In a small field robot's gear case, this part carries the drive motor's gearhead and one bearing of the output shaft, and stands on the chassis floor. From the output shaft's axis, the gearhead's axis is 47 mm higher and parallel, and the floor 28 mm lower. The gearhead has a 25 x 2 mm pilot and four M3 threads, 8 deep, on a 35 mm circle; the bearing is 21 mm outside and 5 wide. A 49 mm gear on each shaft runs 3 mm from the part's face. A cover closes the case from the gear side and holds the second bearing; it has M4 clearance holes 22.5 mm either side of the centre line, 22.5 below the lower axis and above the upper one, and two 3 mm dowel holes 44 apart, midway. The floor has two M4 clearance holes 28 apart. The torque is 4.8 N m, the case is greased, and one is needed a year.

The two axes must stay parallel and 47 mm apart, so I put both seats in one plate and cut them, with the dowel holes, in one set-up. It is milled from 6061 aluminium and anodised.

The thickness is 8 mm: 5 for the bearing and 3 for a shoulder behind it, with a 17 mm hole through. That also leaves 2 mm of metal each side of the M4 threads that come up from the floor.

The gearhead's screws lie under the gear, and an M3 cap head is 3 mm high, all of the gap. I sink the heads 3.5 mm; 4.5 mm of plate stays under them, and an M3 x 10 screw reaches 5.5 mm into the gearhead.

The dowel holes are 2.98 mm, so the pins stay in this plate when the cover comes off. The cover's four screws thread straight into the plate. Its outline is 56 x 103 mm, with 5 mm corners.

CAD program (build123d, mm):

```python
"""Motor plate. x runs along the shafts: the gears' side is x = 14, the gearhead's x = 22. z is up: the output shaft's axis is z = 80, the floor z = 52."""

import math
from build123d import *

AXLE_Z = 80  # height of the output shaft's axis
TIGHT = 0.02  # press fits
LEAD = 0.5  # lead-in chamfers
SMA = 6.35  # a 1/4-36 thread, not used in this part
PITCH = {2.5: 0.45, 3: 0.5, 4: 0.7, 5: 0.8, 6: 1, SMA: 0.706}
CLEAR = {2.5: 2.9, 3: 3.4, 4: 4.5, 5: 5.5, 6: 6.6}
B6801 = (12, 21, 5, 14.9)
SEAT_D = B6801[1] - 0.01
MODULE = 1
HUB_FROM = 14
PIN = 3  # the dowels' diameter
DOWEL_SEAT = PIN - TIGHT  # an m6 dowel is always tight in it
SPUR_TEETH = 47
MOTOR_Z = AXLE_Z + MODULE * SPUR_TEETH
GEARCASE_END, GEARCASE_R = 22, 28
GEARCASE_SCREWS = [(s * 22.5, z) for s in (-1, 1) for z in (AXLE_Z - 22.5, MOTOR_Z + 22.5)]
GEARCASE_FEET = (-14, 14)
GEARHEAD_PILOT = 25
GEARHEAD_PCD = 35
FLOOR_Z = AXLE_Z - GEARCASE_R
X, Y, Z = Vector(1, 0, 0), Vector(0, 1, 0), Vector(0, 0, 1)
CUT = Mode.SUBTRACT
STANDING = (Align.CENTER, Align.CENTER, Align.MIN)


def polar(r, degrees):
    return r * math.cos(math.radians(degrees)), r * math.sin(math.radians(degrees))


def diagonals(r):
    return [polar(r, 45 + 90 * k) for k in range(4)]


def facing(at, along, x_dir=None):
    """The place whose z axis runs from at in the direction along."""
    along = Vector(along).normalized()
    return Plane(at, x_dir or (Y if abs(along.X) > 0.9 else X - along * along.X), along).location


def outline(points, plane=Plane.XY, radius=0):
    """A closed sketch through (u, v) or (u, v, corner radius)."""
    with BuildSketch(plane) as sketch:
        with BuildLine():
            Polyline(*[p[:2] for p in points], close=True)
        make_face()
        for u, v, r in [(*p, radius)[:3] for p in points]:
            if r:
                fillet(sketch.vertices().sort_by_distance((u, v, 0))[0], r)
    return sketch.sketch


def prism(points, plane, start, end, radius=0, mode=Mode.ADD):
    extrude(outline(points, plane.offset(start), radius), end - start, dir=plane.z_dir, mode=mode)


def boss(at, along, d, length, mode=Mode.ADD):
    with Locations(facing(at, along)):
        Cylinder(d / 2, length, align=STANDING, mode=mode)


def hole(at, along, d, depth):
    boss(at, along, d, depth, CUT)


def tapped(at, along, d, depth):
    """A blind metric thread, and its drill's run-on."""
    hole(at, along, d, depth)
    hole(at, along, d - PITCH[d], depth + 2 * PITCH[d])


def lead_in(at, along, d, size=LEAD):
    with Locations(facing(at, along)):
        Cone(d / 2 + size, d / 2, size, align=STANDING, mode=CUT)


ENDWAYS = Plane((0, 0, 0), Y, X)  # sketches in y and z, extruded toward +x


def gearcase_outline():
    return [(y, z, 5) for y, z in ((-GEARCASE_R, FLOOR_Z), (GEARCASE_R, FLOOR_Z), (GEARCASE_R, MOTOR_Z + GEARCASE_R), (-GEARCASE_R, MOTOR_Z + GEARCASE_R))]


GEARCASE_DOWELS = [(s * 22, (AXLE_Z + MOTOR_Z) / 2) for s in (-1, 1)]

with BuildPart() as plate:
    prism(gearcase_outline(), ENDWAYS, HUB_FROM, GEARCASE_END)
    hole((HUB_FROM, 0, AXLE_Z), X, SEAT_D, B6801[2])
    lead_in((HUB_FROM, 0, AXLE_Z), X, SEAT_D)
    hole((HUB_FROM, 0, AXLE_Z), X, 17, GEARCASE_END)
    hole((HUB_FROM, 0, MOTOR_Z), X, GEARHEAD_PILOT, GEARCASE_END)
    for y, z in diagonals(GEARHEAD_PCD / 2):
        hole((HUB_FROM, y, MOTOR_Z + z), X, CLEAR[3], GEARCASE_END)
        hole((HUB_FROM, y, MOTOR_Z + z), X, 6, 3.5)
    for y, z in GEARCASE_SCREWS:
        hole((HUB_FROM, y, z), X, 4, GEARCASE_END)
    for y, z in GEARCASE_DOWELS:
        hole((HUB_FROM, y, z), X, DOWEL_SEAT, GEARCASE_END)
    for y in GEARCASE_FEET:
        tapped(((HUB_FROM + GEARCASE_END) / 2, y, FLOOR_Z), Z, 4, 9.5)

result = plate.part
```
